- Packs a small motor up from a PVC deck, so that its pinion meets the gear at the right distance.
- Used in stacks of two, which together fill a gap of 2.0 mm.
- The gear centres may be 0.1 mm closer or 0.2 mm wider than nominal.
- Below: a flat deck 24 mm wide and 20.5 mm long.
- Above: the motor's flat, 6.6 mm wide and 15 mm long, running along the deck's 24 mm width and glued down.
- One M2 screw passes through deck and stack, 7.5 mm from the middle of the width, on the motor's centre line.
- Load: the motor's weight and a torque under 1 mN m.
- 2,000 a year.

Thickness is what matters here, since two plates set the gear centres. Each is cut from 1 mm PVC sheet, which brings the stack to 2 mm and bonds to the PVC deck with solvent cement.

The outline is a plain 24 × 9 mm rectangle. Its length matches the deck's width, so the edges line the plate up by eye. Its 9 mm width leaves 1.2 mm on each side of the motor's flat for a fillet of glue.

A die cuts the blank in one stroke, and the 2.2 mm hole for the M2 screw is drilled after. The hole lies on the plate's long centre line, so the plate fits with either face up.

The part in build123d (millimetres):

```python
"""Seat plate."""

from build123d import *

PVC = 1  # thickness of the sheet
M2_CLEAR = 2.2
CHASSIS_W = 24
SEAT_W = 9
SEAT_HOLE_X = 7.5

with BuildPart() as plate:
    with BuildSketch():
        Rectangle(CHASSIS_W, SEAT_W)
    extrude(amount=PVC)
    with Locations((SEAT_HOLE_X, 0, PVC)):
        Hole(M2_CLEAR / 2)

result = plate.part
```
